Please design the wheel that takes a cam's push and turns a table. Heights count from its underside, angles from one radius.

Eight bought cam rollers hang below it, their middles on a 100 mm radius at 22.5 degrees and every 45 on. Each has a 16 mm stud, 32.5 mm long, in a collar 20 mm across and 14 long, set off by 1 mm. Turning the stud must move its roller along the circle. A washer (30 x 3) and a nut 24 mm across flats lock it, from above. One roller takes up to 6.4 kN.

The wheel carries a bearing ring, bore 240 mm, from 6 to 31 mm up. A flange on top clamps this ring, with eight M10 screws on a 150 mm circle from 0 degrees, two 10 mm dowels on 136 mm at 67.5 and 247.5 degrees, and a 90 mm pilot. Over each stud the flange has a 35 mm hole under a sealing cap, through which the nut is reached. The housing's throat is 284 mm. A fixed 52 mm post passes through. Oil splashes below. Ten a year.

The roller holes must lie true to the bearing seat, so the C45 wheel is turned first, and the holes are reamed from that seat. It is 252 mm across at the bottom, which gives the ring a ledge of 6 mm and clears the throat by 16.

The studs' holes lie on a 99 mm radius: with the 1 mm offset pointing outwards, turning a stud moves its roller along the circle. Each 20 mm hole is 17 mm deep under a 35 mm counterbore. The collar ends 3 mm short of the seat, so the nut clamps the stud and not the collar. The counterbore admits a socket. The stud ends 1.55 mm above the wheel's top, inside the flange's hole, which lies in line with the counterbore.

The wheel is 30.95 mm high, 0.05 under the ring's top. The flange nips the ring and then seats face to face. The M10 threads are blind, 17 mm deep, so no oil climbs them. The 90 mm bore takes the pilot and clears the post. The two dowel holes are drilled and reamed through the flange into the wheel, with both screwed together on the pilot: made apart, they would not line up closely enough for m6 dowels. The flange's holes are then opened to 10 H7, and the two pieces stay a pair.

The part in build123d (millimetres):

```python
"""Follower wheel."""

import math
from build123d import *

UNDER = (Align.CENTER, Align.CENTER, Align.MAX)
PITCH = {3: 0.5, 4: 0.7, 5: 0.8, 6: 1, 8: 1.25, 10: 1.5, 12: 1.75, 16: 2, 20: 2.5, 24: 3}
LEAD_IN = 1
DOWEL_GRIP = 0.02  # the hole that keeps an m6 dowel is reamed so much under size


def polar(radius, angle):
    return (radius * math.cos(math.radians(angle)), radius * math.sin(math.radians(angle)))


def bolt_circle(diameter, count, start=0):
    return [polar(diameter / 2, start + 360 * k / count) for k in range(count)]


FOLLOWERS = 8
FOLLOWER_R = 100
COLLAR_D = 20
ECCENTRIC = 1
RING_BORE = 240
RING_H = 25
RING_Z = 844
WHEEL_NIP = 0.05  # the wheel's top is faced so much under the measured inner ring: the screws nip the ring, and then draw wheel and flange face to face
WHEEL_Z, WHEEL_D, WHEEL_BORE = 838, 252, 90
WHEEL_H = RING_Z + RING_H - WHEEL_Z - WHEEL_NIP
WHEEL_SCREWS, WHEEL_THREAD, WHEEL_DOWELS = bolt_circle(150, 8), 17, bolt_circle(136, 2, 67.5)
STUD_ANGLES = [360 * (k + 0.5) / FOLLOWERS for k in range(FOLLOWERS)]
STUD_HOLES = [polar(FOLLOWER_R - ECCENTRIC, a) for a in STUD_ANGLES]
STUD_SEAT_Z = 17
STUD_WAY_D = 35
WHEEL_PROFILE = [(WHEEL_BORE / 2, 0, 0.5), (WHEEL_D / 2, 0, 0.5), (WHEEL_D / 2, RING_Z - WHEEL_Z, 0.5), (RING_BORE / 2, RING_Z - WHEEL_Z),
                 (RING_BORE / 2, WHEEL_H, LEAD_IN), (WHEEL_BORE / 2, WHEEL_H, LEAD_IN)]


def hole(d, depth):
    Cylinder(d / 2, depth, align=UNDER, mode=Mode.SUBTRACT)


def tap_drill(d, pitch=None):
    return round(d - (pitch or PITCH[d]) + 0.01, 1)


def drilled_depth(d, depth, pitch=None):
    return depth + 3 * (pitch or PITCH[d])


def tapped(d, depth, pitch=None):
    """A blind thread, drilled three pitches deeper."""
    hole(d, depth)
    hole(tap_drill(d, pitch), drilled_depth(d, depth, pitch))


def eased(points):
    """An outline in which each corner (a, b, size) is chamfered."""
    out = []
    for before, point, after in zip(points[-1:] + points, points, points[1:] + points[:1]):
        if len(point) == 2:
            out.append(point)
            continue
        corner = Vector(point[:2])
        out += [tuple(corner + (Vector(other[:2]) - corner).normalized() * point[2])[:2] for other in (before, after)]
    return out


def outline(points, plane=Plane.XZ):
    with BuildSketch(plane) as sketch:
        with BuildLine():
            Polyline(*eased(points), close=True)
        make_face()
    return sketch.sketch


with BuildPart() as part:
    revolve(outline(WHEEL_PROFILE), Axis.Z)
    with Locations((0, 0, WHEEL_H)):
        with Locations(*STUD_HOLES):
            hole(COLLAR_D, WHEEL_H)
            hole(STUD_WAY_D, WHEEL_H - STUD_SEAT_Z)
        with Locations(*WHEEL_SCREWS):  # blind, so that no oil climbs the threads
            tapped(10, WHEEL_THREAD)
        with Locations(*WHEEL_DOWELS):
            hole(10 - DOWEL_GRIP, 16)

result = part.part
```
